We need side walls for the 65-litre-plus tanks that stand just ahead of a boat's engine. The fuel tank is walled entirely with this part. The oil tank uses one of them, with a special wall opposite. That makes three a boat and 30 a year.

Take the top of the tank's 5 mm aluminium base as zero. The 10 mm lid lies at 500. Lid and base are 280 wide, and the lid is 560 long; the walls must stay inside that outline with room for an outside weld.

The contents are diesel or hydraulic oil, with slop and engine vibration. Diesel is filled through a hose from the deck, 790 above zero. Keep the number of upright seams down, because every seam is a possible leak.

Four flat walls would give four upright seams. I fold one side and one end from a single sheet, so two identical pieces, one turned by 180°, make the whole ring with two seams.

Outside, the ring measures 270 × 550, which leaves a 5 mm ledge all round for the welds at the lid. Inside, 260 × 540 × 500 holds 70 litres. The side is 5 mm shorter than the tank at its free end, so it butts against the inner face of the other piece.

The sheet is 5 mm 5052-H32, laser-cut and bent once round an 8 mm inside radius. Diesel standing up to the deck presses with about 6.6 kPa at the foot. The larger panel then sees roughly 0.3 × 0.0066 × 500² / 5² = 20 MPa, which leaves a reserve for slop and vibration.

The model, in build123d:

```python
"""Tank wall."""

from math import atan2, cos, degrees, dist, radians, sin, tan
from build123d import *

SKIN = 5
ALLOY_BEND = 8
PORT_HOLE = 30
SAE_BORE = 60
TANK = (270, 550, 500)
TANK_DRAIN_Z = 40
MOUNT_HEIGHT = 40
CRANK_HEIGHT = 160


def polar(radius, angle, centre=(0, 0)):
    return centre[0] + radius * cos(radians(angle)), centre[1] + radius * sin(radians(angle))


def heading(a, b):
    return degrees(atan2(b[1] - a[1], b[0] - a[0]))


def turn_at(a, b, c):
    """Degrees by which the path a, b, c turns to the left at b."""
    return (heading(b, c) - heading(a, b) + 180) % 360 - 180


def inset(path, by):
    """The path moved to its left."""
    turns = [0, *(turn_at(*three) for three in zip(path, path[1:], path[2:])), 0]
    ways = [heading(*path[:2]), *(heading(a, b) for a, b in zip(path, path[1:]))]
    return [polar(by / cos(radians(turn / 2)), way + turn / 2 + 90, point) for point, way, turn in zip(path, ways, turns)]


def joined(stretches):
    """A face inside arcs (three points), lines (two) and corners (one) that straight lines link up."""
    edges = []
    for this, following in zip(stretches, stretches[1:] + stretches[:1]):
        if len(this) > 1:
            edges.append(Edge.make_three_point_arc(*this) if len(this) == 3 else Edge.make_line(*this))
        if dist(this[-1], following[0]) > 1e-6:
            edges.append(Edge.make_line(this[-1], following[0]))
    face = Face(Wire(edges))
    return face if face.normal_at().Z > 0 else -face


class Outline(BaseSketchObject):
    """A polygon. A corner's third number is its radius or, if negative, its chamfer."""

    def __init__(self, *points, mode=Mode.ADD):
        stretches = []
        for before, point, after in zip(points[-1:] + points, points, points[1:] + points[:1]):
            size, turn, way = point[2] if len(point) > 2 else 0, turn_at(before, point, after), heading(before, point)
            if not size or abs(turn) < 1e-6:
                stretches.append([point[:2]])
                continue
            leg = size * tan(radians(abs(turn) / 2)) if size > 0 else -size
            crown = [polar(size / cos(radians(turn / 2)) - size, way + turn / 2 + (90 if turn > 0 else -90), point)] if size > 0 else []
            stretches.append([polar(-leg, way, point), *crown, polar(leg, way + turn, point)])
        super().__init__(joined(stretches), mode=mode)


class Strip(BaseSketchObject):
    """The section of a folded sheet, whose metal lies to the left of the path."""

    def __init__(self, path, thickness, radius):
        turns = [0, *(turn_at(*three) for three in zip(path, path[1:], path[2:])), 0]
        near = [(*point, turn and radius + thickness * (turn > 0)) for point, turn in zip(path, turns)]
        far = [(*point, turn and radius + thickness * (turn < 0)) for point, turn in zip(inset(path, thickness), turns)]
        super().__init__(Outline(*near, *far[::-1], mode=Mode.PRIVATE))


SUCTION_Z = MOUNT_HEIGHT + CRANK_HEIGHT - SKIN  # height of the suction hole, which only the oil tank's special wall has
ported = False

x, y = TANK[0] / 2, TANK[1] / 2
with BuildPart() as wall:
    with BuildSketch():
        Strip([(x, SKIN - y), (x, y), (-x, y)], SKIN, ALLOY_BEND)
    extrude(amount=TANK[2])
    if ported:
        with Locations(Pos(0, y, SUCTION_Z) * Rot(-90, 0, 0)):
            Hole(SAE_BORE / 2, SKIN)
        with Locations(Pos(0, y, TANK_DRAIN_Z) * Rot(-90, 0, 0)):
            Hole(PORT_HOLE / 2, SKIN)

result = wall.part
```
